Rear post of a delivery robot, holding one end of two shelves. Datum: its inner face, at the foot; x across, depth d away from the shelves, mm.
- Foot on a deck with M8 clearance holes at x = ±54, d = 9 and 37, and places for 6 mm dowels at x = ±44.5, d = 23.
- Shelves are screwed on at x = ±15, at heights 106, 130, 514 and 538. They must be adjustable in height. Each brings 270 N.
- A hand may push a shelf's end with 200 N, 575 above the foot and 270 off centre.
- A cover slides on from above: 128 wide, 64 deep, 1.7 thick, with lips at d = 18.3 to 20 that reach in to |x| = 60.
- Top at 581.5, with a cap on M6 screws at x = ±44.5, d = 23. A 16 mm button hangs 21 into the post at d = 32.
- A 4 mm lead runs up inside.
- 1,000 a year.

Everything along this post is constant, so it is an extrusion in 6063-T6, 128 x 46 mm, sawn to 581.5 mm.

Two grooves for slot-8 nuts, 30 mm apart, take the shelves at any height. Behind them a channel 75 mm wide stays open toward the cover; lead and button go in there. Grooves of 2.3 mm in the flanks guide the cover's 1.7 mm lips with 0.3 mm at each face.

The screw ports are part of the section. Four are tapped M8, 20 mm deep, at the foot. Two more take the dowels below and the cap's M6 screws above, so nothing has to be drilled across. The walls round the hollow flanks are 2.2 mm or more.

The hand's push gives 200 N x 0.575 m = 115 N m at the foot, if the shelves don't help. The post tips about one long edge, with the screws 9 and 37 mm from it, so the far pair takes about 1.5 kN each. That is modest for M8 threads 20 mm deep in this alloy.

The model, in CadQuery:

```python
"""Column core."""

import cadquery as cq

WALL = 3
DECK_TOP = 322
MAST_W = 128
CORE_D, CORE_FLANK, CORE_CHANNEL, CORE_WALL = 46, 18, 75, 2.2  # the flank shows beside the covers
GROOVE_PITCH = 30  # two slot-8 grooves in the inner face
GROOVE_W, GROOVE_LIP, GROOVE_DEEP, GROOVE_ROOM = 8.2, 4.5, 12.2, 15  # slot 8 for T-slot nuts
PORTS = [(s * 54, -d) for s in (-1, 1) for d in (9, 37)]  # M8 screw ports
CAP_PORTS = [(s * 44.5, -23) for s in (-1, 1)]  # M6 above, 6 mm dowels below
SKIN_T, SKIN_PITCH, SKIN_PLAY, SKIN_SEAM = 1.7, 271.5, 0.3, 0.5  # mast covers; the seams take up the saw's scatter
SKIN_L = SKIN_PITCH - SKIN_SEAM
COLUMN_TOP = DECK_TOP + SKIN_PITCH + SKIN_L
DECK_Z = 275
DECK_T = 8
DECK_FACE = DECK_Z + DECK_T


def mirrored(half):
    """A whole outline from its half on the +x side."""
    return half + [(-p[0], *p[1:]) for p in reversed(half) if p[0]]


def outline(corners, height):
    """A bar whose section runs through corners (u, v) or (u, v, radius)."""
    bar = cq.Workplane("XY").polyline([c[:2] for c in corners]).close().extrude(height)
    for c in corners:
        if len(c) > 2:
            bar = bar.edges(cq.selectors.NearestToPointSelector((c[0], c[1], height / 2))).fillet(c[2])
    return bar


def bore(points, diameter, z0, z1):
    """Plain round cutters from z0 to z1."""
    return cq.Workplane("XY", origin=(0, 0, z0)).pushPoints(points).circle(diameter / 2).extrude(z1 - z0)


def core_profile(length):
    x, inner, flank, web = MAST_W / 2, CORE_CHANNEL / 2, -CORE_FLANK, GROOVE_DEEP + CORE_WALL
    under, floor, groove = x - SKIN_T - SKIN_PLAY, x - 4 - SKIN_PLAY, GROOVE_PITCH / 2
    back = groove + GROOVE_ROOM / 2 + CORE_WALL
    slot = [(GROOVE_W / 2, 1), (GROOVE_W / 2, -GROOVE_LIP), (GROOVE_ROOM / 2, -GROOVE_LIP), (GROOVE_ROOM / 2, -GROOVE_DEEP + 2.5), (GROOVE_ROOM / 2 - 2.5, -GROOVE_DEEP)]
    wall, front = inner + CORE_WALL, CORE_WALL - CORE_D
    cell = [(wall, -CORE_WALL, 1), (47.5, -CORE_WALL, 1), (47.5, -15.5, 3), (floor - CORE_WALL, -15.5, 1), (floor - CORE_WALL, -30.5, 1), (47.5, -30.5, 3), (47.5, front, 1), (wall, front, 1)]
    profile = outline(mirrored([(x, 0, 3), (x, flank), (floor, flank), (floor, flank - SKIN_T - 2 * SKIN_PLAY), (under, flank - SKIN_T - 2 * SKIN_PLAY), (under, -CORE_D, 6),
                                (inner, -CORE_D, 1), (inner, -WALL, 1), (back, -WALL, 1), (back, -web, 2)]), length)
    for s in (-1, 1):
        profile = profile.cut(outline(mirrored(slot), length).translate((s * groove, 0, 0)))
        profile = profile.cut(outline([(s * c[0], *c[1:]) for c in cell], length))
    bosses = cq.Workplane("XY").pushPoints(CAP_PORTS).rect(11, 10).extrude(length).edges("|Z").fillet(3)
    return profile.union(bosses).cut(bore(CAP_PORTS, 5, 0, length)).cut(bore(PORTS, 6.8, 0, length))


CORE_THREAD, CAP_THREAD, DOWEL_HOLE = 20, 16, 12  # depths in the cores' ends
DOWEL_SEAT = 5.98
length = COLUMN_TOP - DECK_FACE

result = (
    core_profile(length)
    .cut(bore(PORTS, 8, 0, CORE_THREAD))
    .cut(bore(CAP_PORTS, DOWEL_SEAT, 0, DOWEL_HOLE))
    .cut(bore(CAP_PORTS, 6, length - CAP_THREAD, length))
)
```
